- The link between shoulder and elbow of a floor-mounted robot; 300 a year.
- Datum: the shoulder axis, in the plane of the mounting faces. The elbow axis is parallel, 1,200 mm away; both reducers sit on the same side.
- Shoulder reducer: Ø245 face, Ø130 × 6 boss, twelve M16 threads on Ø190. Peak torque 9,080 N m.
- Elbow reducer: Ø182 face, Ø90 × 6 boss, twelve M12 threads on Ø140. Peak 2,700 N m.
- Stop buffers stand beside each reducer: Ø50 at radius 195 from the shoulder axis, 80 kN; Ø36 at radius 144 from the elbow axis, 46 kN. Contact comes 8° either side of the line joining the axes. The buffers' centres lie 36 and 17 mm from the mounting plane, on the reducers' side.
- Two zero gauges, on the line joining the axes, each need a V notch: at radius 192 mm from the shoulder axis and 152 mm from the elbow axis, 61.5 and 45.5 mm from the mounting plane on the reducers' side.
- A Ø37.5 hose must pass from shoulder to elbow, protected. Its clamps have two M6 threads each, 44 mm apart.
- Both reducers hold oil, sealed by an O-ring at the mounting face; an M12 plug on each axis opens to it.
- An earth wire ends at an M6 screw in the shoulder cup.
- Splashes and dust.

Along the beam stiffness matters more than strength, so I use a closed box in ductile iron, sand-cast over one core. At mid-length it is about 224 × 141 mm with 13 mm walls. As a plain box its section modulus is 515 cm³, and a hit of 80 kN at 195 mm gives at most 30 MPa.

The hollow also carries the hose, held by two clamps on inner pads. Each end opens outward as a cup, so the hose gets in and out and the reducer screws are driven from outside. The cup floors are 30 and 26 mm thick, for M16 × 50 and M12 × 40 screws.

Two lugs stand out on the mounting side. Their flanks lean 8° and aim at their own axis, so they meet the buffers squarely. The gauge notches are cut in their tips.

The lugs stand 61.5 and 45.5 mm proud of the mounting faces and bar a grinding wheel, so both faces are finally milled in one clamping. That makes the two axes parallel without relying on the casting or on a second set-up.

The part in build123d (millimetres):

```python
"""Link arm."""

import math
from bisect import bisect
from functools import cache
from itertools import accumulate
from typing import NamedTuple
from build123d import *

PITCH = {3: 0.5, 4: 0.7, 5: 0.8, 6: 1, 8: 1.25, 10: 1.5, 12: 1.75, 16: 2, 20: 2.5}  # ISO 261, coarse
CLEAR = {3: 3.4, 4: 4.5, 5: 5.5, 6: 6.6, 8: 9, 10: 11, 12: 13.5, 16: 17.5}  # ISO 273, medium
HEAD = {3: (5.5, 2.5), 4: (7, 3), 5: (8.5, 4), 6: (10, 5), 8: (13, 6), 10: (16, 8), 12: (18, 10), 16: (24, 14)}  # ISO 4762: head, key
LEAD_IN = 0.5
X, Y, Z = Vector(1, 0, 0), Vector(0, 1, 0), Vector(0, 0, 1)


class Holes(NamedTuple):
    """Like holes in a face, whose z points out of the metal. kind: drill, tap or ream. sunk: a counterbore's diameter and depth."""

    face: Plane
    at: list
    d: float
    depth: float
    kind: str = "drill"
    through: bool = False
    sunk: tuple = (0, 0)


class Seat(NamedTuple):
    """A bore with a flat floor and a lead-in, at the origin of a face."""

    face: Plane
    d: float
    depth: float
    lead: float = LEAD_IN


class Reducer(NamedTuple):
    """A two-stage cycloidal reducer with its main bearings."""

    d: float
    flange: float
    circle: float
    screw: int
    screws: int
    pilot: float
    body: float
    back: float
    carrier: float
    front: float
    boss: float
    out_circle: float
    out_screw: int
    motor_at: float
    wall: float


class Stop(NamedTuple):
    """The buffer stops of a main axis: the joint's face, the lug's angles on it at the ends of the range and for mastering, its radius, the buffer, the radius of the gauge holder's flat, how deep the abutments are rooted, and how far the buffers lie over the face."""

    joint: Plane
    ends: tuple
    zero: float
    at: float
    d: float
    length: float
    stud: int
    flat: float
    root: float
    lift: float


def face(origin, out, x=None):
    """The plane at origin that looks along out."""
    return Plane(origin, x_dir=x or (Y if abs(out.X) > 0.9 else X), z_dir=out)


def polar(r, angle):
    return r * math.cos(math.radians(angle)), r * math.sin(math.radians(angle))


def ring(d, count, start=None):
    """Evenly spaced points on a pitch circle; they straddle the x axis unless start is given."""
    return [polar(d / 2, (180 / count if start is None else start) + k * 360 / count) for k in range(count)]


def cleared(on, at, size, depth, sunk=(0, 0)):
    return Holes(on, at, CLEAR[size], depth, "drill", True, sunk)


def milled(pilot):
    """The seat of a pilot, with room for the scatter of milling round."""
    return pilot + (0.12 if pilot > 100 else 0.06)


MIDDLE = [(0, 0)]
A2_OUT, A2_HEIGHT = 350, 815
LINK_LENGTH = 1200
LINK_SIDE = 125  # from the robot's middle plane to the link arm's mounting faces
RANGE = {"A1": (-185, 185), "A2": (-135, 35), "A3": (-120, 158), "A4": (-350, 350), "A5": (-130, 130), "A6": (-350, 350)}
MASTERING = {"A1": 90, "A2": -90, "A3": 90, "A4": -90}  # here each zero gauge stands over its notch; those of A5 and A6 do at 0
MAIN_REDUCER = Reducer(325, 30, 304, 12, 16, 284, 270, 62, 245, 63, 130, 190, 16, 93, 27)
ELBOW_REDUCER = Reducer(244, 22, 226, 10, 12, 208, 194, 45, 182, 47, 90, 140, 12, 158, 30)
CARRIER_BOSS = 6
CARRIER_SCREWS = 12
PLUG_THREAD = 12
LUG_HALF = 8
STOP_DRAFT = 1.5
BUFFER_RIM = 2
GAUGE_GAP = 1.5
NOTCH = 1.5
CLAMP_SCREWS = [(-22, 0), (22, 0)]
CLAMP_PAD = (68, 28)
A2_FACE = face((A2_OUT, MAIN_REDUCER.front - LINK_SIDE, A2_HEIGHT), -Y, Z)
A2_STOP = Stop(face(A2_FACE.origin, -Y), (-RANGE["A2"][1], -RANGE["A2"][0]), -MASTERING["A2"], 195, 50, 70, 10, 166, -A2_FACE.origin.Y, BUFFER_RIM)
EARTH_BOSS = 18
LINK_BACK, LINK_PARTING, LINK_FULL = 7, 36, (5.5, 6)
LOWER_CUP, UPPER_CUP = (162, 140, 30), (134, 116, 26)  # outer and inner radius, floor
LOWER_RIM, UPPER_RIM = (58, 98), (52, 88)  # height of the rim at the tip and at the axis
LINK_ROWS = [(80, 152, 126), (160, 134, 143), (260, 122, 148), (600, 112, 148), (950, 107, 145), (1050, 113, 139), (1130, 127, 117)]  # x, half width, height
LINK_ROOM = [(40, 110, 33, 92), (160, 112, 33, 128), (260, 108, 31, 135), (420, 103, 20, 135), (600, 99, 20, 135), (950, 94, 22, 132), (1050, 94, 27, 124), (1150, 90, 29, 88)]  # x, half width, floor, roof
LINK_PADS = (256, 194)
LINK_FACET, LINK_WALL = face((0, -52, 148), Vector(0, *polar(1, 128))), 13  # the bevel along its front edge
LINK_NOSE = [(-135, -33), (24, -102, 8), (24, -140), (-135, -140)]  # the front wall runs on into the upper cup
LINK_FACES = [face((x, 0, 0), -Z) for x in (0, LINK_LENGTH)]
LINK_FLOORS = [face((x, 0, cup[2]), Z) for x, cup in ((0, LOWER_CUP), (LINK_LENGTH, UPPER_CUP))]
LINK_GEARS = (MAIN_REDUCER, ELBOW_REDUCER)
LINK_SEATS = [Seat(on, milled(gear.boss), CARRIER_BOSS + 1, 1) for on, gear in zip(LINK_FACES, LINK_GEARS)]
LINK_SUMP = (40, 10)
LINK_CARRIERS = [cleared(on, ring(gear.out_circle, CARRIER_SCREWS), gear.out_screw, on.origin.Z, (HEAD[gear.out_screw][0] + 4, 2)) for on, gear in zip(LINK_FLOORS, LINK_GEARS)]
LINK_PLUGS = [Holes(on, MIDDLE, PLUG_THREAD, on.origin.Z - LINK_SUMP[1], "tap", True, (20, 2)) for on in LINK_FLOORS]
LINK_EARTH = Holes(face((*polar(120, 30), LOWER_CUP[2] + 6), Z), MIDDLE, 6, 15, "tap", False, (22, 2))
LINK_CLAMPS = [face((x, 0, 126), -Z) for x in (340, 760)]
LINK_CLAMP_HOLES = [cleared(face((on.origin.X, 0, 150), Z), CLAMP_SCREWS, 6, 24, (12, 9)) for on in LINK_CLAMPS]
A3_FACE = face((0, ELBOW_REDUCER.front - LINK_SIDE, 0), -Y, -Z)
BUTTRESS_FILLETS = (4, 12)
A3_STOP = Stop(face(A3_FACE.origin, -Y), (180 + RANGE["A3"][0], 180 + RANGE["A3"][1]), 180 + MASTERING["A3"], 144, 36, 36, 8, 126, 36, BUTTRESS_FILLETS[1])
LINK_STOPS = (A2_STOP, A3_STOP)
LINK_LUGS = [face(on.origin + X * way * stop.at + Z * (GAUGE_GAP - gear.front), -Z, X * way) for on, way, stop, gear in zip(LINK_FACES, (1, -1), LINK_STOPS, LINK_GEARS)]  # their tips, with x away from the axis


def outline(corners):
    """A polygon through (x, y), or (x, y, radius) where the corner is rounded."""
    with BuildSketch() as sketch:
        with BuildLine():
            Polyline(*[c[:2] for c in corners], close=True)
        make_face()
        for c in corners:
            if len(c) > 2:
                fillet(sketch.vertices().sort_by_distance((*c[:2], 0))[0], c[2])
    return sketch.sketch


def oblong(length, width, radius=0):
    """A rectangle with round corners; a slot if the radius is half its width."""
    with BuildSketch() as sketch:
        if radius == width / 2:
            SlotOverall(length, width)
        elif radius:
            RectangleRounded(length, width, radius)
        else:
            Rectangle(length, width)
    return sketch.sketch


def prism(sketch, z0, z1, on=Plane.XY, mode=Mode.ADD, taper=0):
    """Extrudes a sketch from z0 to z1 over a face."""
    extrude(on.offset(z0) * sketch, abs(z1 - z0), dir=on.z_dir * math.copysign(1, z1 - z0), taper=taper, mode=mode)


def turned(profile, on=Plane.XY, mode=Mode.ADD):
    """Revolves a half section of (radius, z) about a face's z."""
    revolve(face(on.origin, -on.y_dir, on.x_dir) * outline(profile), Axis(on.origin, on.z_dir), mode=mode)


def disc(d, z0, z1, on=Plane.XY, mode=Mode.ADD, bore=0):
    turned([(bore / 2, z0), (d / 2, z0), (d / 2, z1), (bore / 2, z1)], on, mode)


def pad(size, radius, height, on, draft=2, mode=Mode.ADD):
    """A cast pad whose top is the given face; it widens toward its foot."""
    grow = height * math.tan(math.radians(draft))
    loft([on * oblong(*size, radius), on.offset(-height) * oblong(size[0] + 2 * grow, size[1] + 2 * grow, radius + grow)], ruled=True, mode=mode)


def pilot_drill(holes):
    """Diameter and full depth of the drill that goes first."""
    if holes.kind == "tap":
        return round(holes.d - PITCH[holes.d], 1), holes.depth + (0 if holes.through else 3 * PITCH[holes.d])
    if holes.kind == "ream":
        return round(holes.d) - (0.15 if holes.d < 8 else 0.25), holes.depth + (0 if holes.through else 1)
    return holes.d, holes.depth


def drill(*patterns):
    """Cuts holes; blind ones end in the drill's point."""
    tools = []
    for holes in patterns:
        (core, deep), (wide, sunk), r = pilot_drill(holes), holes.sunk, holes.d / 2
        mouth = [(0, 1), (wide / 2, 1), (wide / 2, -sunk), (r, -sunk)] if sunk else [(0, 1), (r, 1)]
        wall = [(r, -holes.depth), (core / 2, -holes.depth), (core / 2, -deep)] if deep > holes.depth and r - core / 2 > 0.1 else [(r, -deep)]
        with BuildPart() as tool:
            turned([*mouth, *wall, (0, -deep - (0 if holes.through else 0.3 * core))])
        tools += [holes.face.location * Pos(*at) * tool.part for at in holes.at]
    add(tools, mode=Mode.SUBTRACT)


def bore(*seats):
    for on, d, depth, lead in seats:
        mouth = [(d / 2 + lead, 0), (d / 2, -lead)] if lead else [(d / 2, 0)]
        turned([(0, 0), *mouth, (d / 2, -depth), (0, -depth)], on, Mode.SUBTRACT)


def notch(on, length):
    """The V of a zero mark, along a face's x."""
    prism(outline([(-NOTCH - 1, 1), (0, -NOTCH), (NOTCH + 1, 1)]), -length / 2, length / 2, face(on.origin, on.x_dir, on.y_dir), Mode.SUBTRACT)


def cross_section(x, y0, y1, z0, z1, above, below, mid, slope, crown):
    """The outline across x, widest at height mid and highest on the middle plane. Fullness 2 is an ellipse, 6 nearly square; the sides lean in by slope, back and belly fall by crown."""
    edges = []
    for wide, high, power in ((y1, z1 - mid, above), (y0, z1 - mid, above), (y0, z0 - mid, below), (y1, z0 - mid, below)):
        side, top = Vector(x, wide, mid), Vector(x, 0, mid + high)
        corner = Vector(x, wide * (1 - min(slope * abs(high / wide), 0.4)), mid + high * (1 - min(crown * abs(wide / high), 0.4)))
        pull = (16 * 2 ** (-1 / power) - 11) / 4
        poles = [side, side + (corner - side) * pull, corner, top + (corner - top) * pull, top]
        edges.append(Edge.make_bezier(*poles[::1 if wide * high > 0 else -1]))
    return Wire(edges)


def sculpted(rows, draft=0, crown=0, count=16):
    """A smooth solid along x through rows (x, y0, y1, z0, z1, fullness, widest line), lofted at even steps."""
    rows = [(*r[:5], *(r[5] if isinstance(r[5], tuple) else (r[5], r[5])), r[6] if len(r) > 6 else (r[3] + r[4]) / 2) for r in rows]
    steps = [math.hypot(b[0] - a[0], max(abs(v - u) for u, v in zip(a[1:5], b[1:5]))) for a, b in zip(rows, rows[1:])]
    rates = [[(v - u) / h for u, v in zip(a, b)] for a, b, h in zip(rows, rows[1:], steps)]
    slopes = [rates[0], *([2 * p * q / (p + q) if p * q > 0 else 0 for p, q in zip(a, b)] for a, b in zip(rates, rates[1:])), rates[-1]]
    starts, even = [0, *accumulate(steps)], []
    for i in range(count):
        k = min(bisect(starts, s := i * starts[-1] / (count - 1)), len(steps)) - 1
        t, h = (s - starts[k]) / steps[k], steps[k]
        even.append([(1 + 2 * t) * (1 - t) ** 2 * a + t * (1 - t) ** 2 * h * p + t * t * (3 - 2 * t) * b + t * t * (t - 1) * h * q for a, b, p, q in zip(rows[k], rows[k + 1], slopes[k], slopes[k + 1])])
    near = [(even[max(k - 1, 0)], even[min(k + 1, count - 1)]) for k in range(count)]
    steep = [min(math.hypot(1, (b[2] - a[2]) / (b[0] - a[0])), 4) for a, b in near]
    return Solid.make_loft([cross_section(*r, math.tan(math.radians(draft)) * s, math.tan(math.radians(crown))) for r, s in zip(even, steep)])


def earth_boss(holes, mode=Mode.ADD):
    turned([(0, 0), (EARTH_BOSS / 2, 0), (EARTH_BOSS / 2 + 2, -24), (0, -24)], holes.face, mode)


def cup_rows(centre, way, radius, rim):
    """Rows of the link arm's round end, from its tip to its axis."""
    rows = []
    for angle in (9, 15, 22, 31, 41, 52, 64, 77, 90):
        along, half = polar(radius, angle)
        full = 1 - 1.3 * (1 - half / radius) ** 4
        top = rim[1] + (rim[0] - rim[1]) * along / radius
        rows.append((centre + way * along, -half, half, LINK_PARTING + (LINK_BACK - LINK_PARTING) * full, LINK_PARTING + (top - LINK_PARTING) * full, LINK_FULL, LINK_PARTING))
    return rows


def lug_sketch(stop, grow=0):
    """The section of a stop lug, whose flanks point at the axis."""
    half = stop.d / 2 - 1 + grow
    return outline([(x, side * ((stop.at + x) * math.tan(math.radians(LUG_HALF)) + grow), 4 + grow) for x, side in ((-half, -1), (half, -1), (half, 1), (-half, 1))])


@cache
def link_outside():
    beam = [(x, -half, half, LINK_BACK, top, LINK_FULL, LINK_PARTING) for x, half, top in LINK_ROWS]
    with BuildPart() as part:
        add(sculpted(cup_rows(0, -1, LOWER_CUP[0], LOWER_RIM) + beam + cup_rows(LINK_LENGTH, 1, UPPER_CUP[0], UPPER_RIM)[::-1], draft=1.5, count=48))
        split(bisect_by=LINK_FACET, keep=Keep.BOTTOM)
        for on, d in zip(LINK_FACES, LINK_PADS):
            turned([(0, 0), (d / 2, 0), (d / 2 + 4, -24), (0, -24)], on)
        for on, stop in zip(LINK_LUGS, LINK_STOPS):
            root = 14 - on.origin.Z
            loft([on * lug_sketch(stop), on.offset(-root) * lug_sketch(stop, root * math.tan(math.radians(STOP_DRAFT)))], ruled=True)
    return part.part


@cache
def link_room():
    """The hollow, and the cup at each end."""
    with BuildPart() as part:
        add(sculpted([(x, -half, half, floor, roof, 5, 58) for x, half, floor, roof in LINK_ROOM], count=12))
        split(bisect_by=LINK_FACET.offset(-LINK_WALL), keep=Keep.BOTTOM)
        for on in LINK_CLAMPS:
            pad(CLAMP_PAD, 6, 14, on, 10, Mode.SUBTRACT)
        for on, (_, r, floor) in zip(LINK_FLOORS, (LOWER_CUP, UPPER_CUP)):
            disc(2 * r - 20, -floor, 0, on, Mode.SUBTRACT)
            turned([(0, 0), (r, 0, 6), (r + 4, 150), (0, 150)], on)
        prism(outline(LINK_NOSE), -10, 151, LINK_FLOORS[1], Mode.SUBTRACT, 1.5)
        earth_boss(LINK_EARTH, Mode.SUBTRACT)
    return part.part


def link_sumps():
    for on in LINK_FACES:
        turned([(0, 10), (LINK_SUMP[0] / 2 + 2, 10), (LINK_SUMP[0] / 2, -LINK_SUMP[1]), (0, -LINK_SUMP[1])], on, Mode.SUBTRACT)


with BuildPart() as part:
    add(link_outside())
    add(link_room(), mode=Mode.SUBTRACT)
    link_sumps()
    bore(*LINK_SEATS)
    drill(*LINK_CARRIERS, *LINK_PLUGS, *LINK_CLAMP_HOLES, LINK_EARTH)
    for on, stop in zip(LINK_LUGS, LINK_STOPS):
        notch(on, stop.d)

result = part.part
```
